A humanoid robot moves each foot with two push-pull ball screw drives. This part joins one end of a drive to the leg or the foot.

1. It turns on a fixed, hardened and ground 10 mm pin. Along that pin there is 12 mm of room, between a washer and a clip.
2. The drive ends in two cheeks 16 mm apart, joined by a hardened 6 mm pin fixed in both. This pin is square to the first, and its axis lies 12 mm from the first pin's axis, towards the drive.
3. The drive's body begins 7 mm beyond the 6 mm pin's axis. On the side away from the drive, the top of the foot lies 9 mm from the 10 mm pin's axis.
4. The joint swings up to 75° in all on the 10 mm pin and 25° each way on the 6 mm pin. It must not let the drive rotate about its own length.
5. Load: 2,400 N, pushing and pulling, reversing with each step.
6. Dry indoor use; 80 a year.

Two crossed pins give both swings and block rotation, so the part is a small block with two bores at right angles, 12 mm apart. I mill it from phosphor bronze, which runs directly on hardened pins if they are greased; separate bushes would use up the thin walls. Grease both bores and pins at assembly, and again at each service: run dry, the bronze wears fast. The block has no grease holes, so at a service the pins must come out first.

The block is 11.9 mm along the large pin and 15.9 along the small one, 0.1 less than each gap. The bores are reamed to 10.03 and 6.03 mm for a running fit. Pressure is 2,400 / (10 × 11.9) = 20 MPa on the large pin and 2,400 / (6 × 15.9) = 25 MPa on the small one.

Both ends are rounded about their pins, with 2.9 mm of wall. Pulling stresses the weaker section, beside the large bore, to 2,400 / (2 × 2.9 × 11.9) = 35 MPa. The small end reaches 5.95 mm past its pin, 1 mm short of the drive, and its round shape keeps that gap as the drive leans. The large end reaches 7.95 mm past its pin, 1 mm short of the foot, and is round for the same reason.

CAD program (build123d, mm):

```python
"""Ankle knuckle. Two pins at right angles, as in a universal joint: it lets the drive swing and lean, but not turn. The cross pin lies at the origin."""

import math
from typing import NamedTuple
from build123d import *

CUT, ADD, KEEP = Mode.SUBTRACT, Mode.ADD, Mode.INTERSECT
SIDE = Plane.YZ
FRONT = Plane.XZ


def polar(radius, degrees):
    return radius * math.cos(math.radians(degrees)), radius * math.sin(math.radians(degrees))


def facing(origin, way, across=None):
    """A place whose z points along way."""
    return Plane(origin, across or ((0, 1, 0) if abs(way[1]) < 0.9 else (1, 0, 0)), way).location


def joined(runs):
    """The face inside a round of (start, middle of an arc or None, end), with straight lines between them."""
    edges = []
    for (a, middle, b), (c, _, _) in zip(runs, runs[1:] + runs[:1]):
        if (b - a).length > 1e-6:
            edges.append(Edge.make_line(a, b) if middle is None else Edge.make_three_point_arc(a, middle, b))
        if (c - b).length > 1e-6:
            edges.append(Edge.make_line(b, c))
    return Face(Wire(edges))


def outline(*corners):
    """A sketch through corners (u, v), (u, v, radius) or (u, v, -chamfer)."""
    points, runs = [Vector(c[0], c[1]) for c in corners], []
    for k, p in enumerate(points):
        size = corners[k][2] if len(corners[k]) > 2 else 0
        a, b = (points[k - 1] - p).normalized(), (points[(k + 1) % len(points)] - p).normalized()
        half = math.radians(a.get_angle(b)) / 2
        back = size / math.tan(half) if size > 0 else -size
        runs.append((p + a * back, p + (a + b).normalized() * (size / math.sin(half) - size) if size > 0 else None, p + b * back))
    return joined(runs)


def wrap(*circles):
    """A sketch like a belt, anticlockwise round circles (u, v, radius); a negative radius is a hollow, 0 a corner."""
    ways = []
    for (u, v, r), (p, q, s) in zip(circles, circles[1:] + circles[:1]):
        ways.append(math.degrees(math.atan2(q - v, p - u) - math.acos((r - s) / math.hypot(p - u, q - v))))
    runs = []
    for k, (u, v, r) in enumerate(circles):
        sweep = (ways[k] - ways[k - 1]) % 360 if r > 0 else -((ways[k - 1] - ways[k]) % 360)
        runs.append(tuple(Vector(u, v) + Vector(*polar(r, ways[k - 1] + sweep * share)) for share in (0, 0.5, 1)))
    return joined(runs)


def prism(sketch, plane, start, end, mode=ADD):
    """Extrudes one sketch or several between two heights above a plane."""
    plane = plane if isinstance(plane, Plane) else Plane(plane)
    faces = [plane.offset(start) * face for face in (sketch if isinstance(sketch, list) else [sketch])]
    return extrude(faces, amount=end - start, dir=plane.z_dir, mode=mode)


PITCH = {2: 0.4, 2.5: 0.45, 3: 0.5, 4: 0.7, 5: 0.8, 6: 1, 8: 1.25, 10: 1.5}
RUNNING = 0.03  # a reamer so much over size lets a ground pin turn


class Bore(NamedTuple):
    """A hole that runs from a place toward its -z. kind: drill, point (ends in the drill's cone), tap, ream, spot (flat bottom) or sink (90 degrees, below that depth)."""

    place: Location
    d: float
    depth: float
    kind: str = "drill"

    @property
    def core(self):
        """Diameter and depth of the tap drill."""
        return round(self.d - PITCH[self.d], 2), self.depth + 2 * PITCH[self.d]

    def solid(self):
        if self.kind == "sink":
            profile = [(self.d / 2, 0), (self.d / 2, -self.depth), (0, -self.depth - self.d / 2)][not self.depth:]
        elif self.kind == "tap":
            profile = [(self.d / 2, 0), (self.d / 2, -self.depth), (self.core[0] / 2, -self.depth), (self.core[0] / 2, -self.core[1]), (0, -self.core[1])]
        else:
            profile = [(self.d / 2, 0), (self.d / 2, -self.depth), (0, -self.depth - 0.3 * self.d * (self.kind == "point"))]
        return self.place * Solid.revolve(FRONT * outline((0, 0), *profile), 360, Axis.Z)


def drill(holes):
    for kind in sorted({hole.kind for hole in holes}):
        add([hole.solid() for hole in holes if hole.kind == kind], mode=CUT)


def on_side(x, *spots):
    """Seats at (y, z) that look outward, to the left or right."""
    return [facing((x, y, z), (math.copysign(1, x), 0, 0)) for y, z in spots]


def on_front(y, *spots, way=-1):
    return [facing((x, y, z), (0, way, 0)) for x, z in spots]


KNUCKLE, KNUCKLE_PLAY = (12, 16, 12), 0.1  # its room along the cross pin and along the small pin, and the distance between the two pins
CROSS_PIN = 10
SMALL_PIN = 6

x, y, drop = (KNUCKLE[0] - KNUCKLE_PLAY) / 2, (KNUCKLE[1] - KNUCKLE_PLAY) / 2, KNUCKLE[2]
with BuildPart() as part:
    prism(wrap((0, 0, y), (-y, -drop - y, 0), (y, -drop - y, 0)), SIDE, -x, x)
    prism(wrap((0, -drop, x), (x, drop, 0), (-x, drop, 0)), FRONT, -drop, drop, KEEP)
    drill([Bore(*on_side(x, (0, 0)), CROSS_PIN + RUNNING, 2 * x, "ream"), Bore(*on_front(-y, (0, -drop)), SMALL_PIN + RUNNING, 2 * y, "ream")])

result = part.part
```
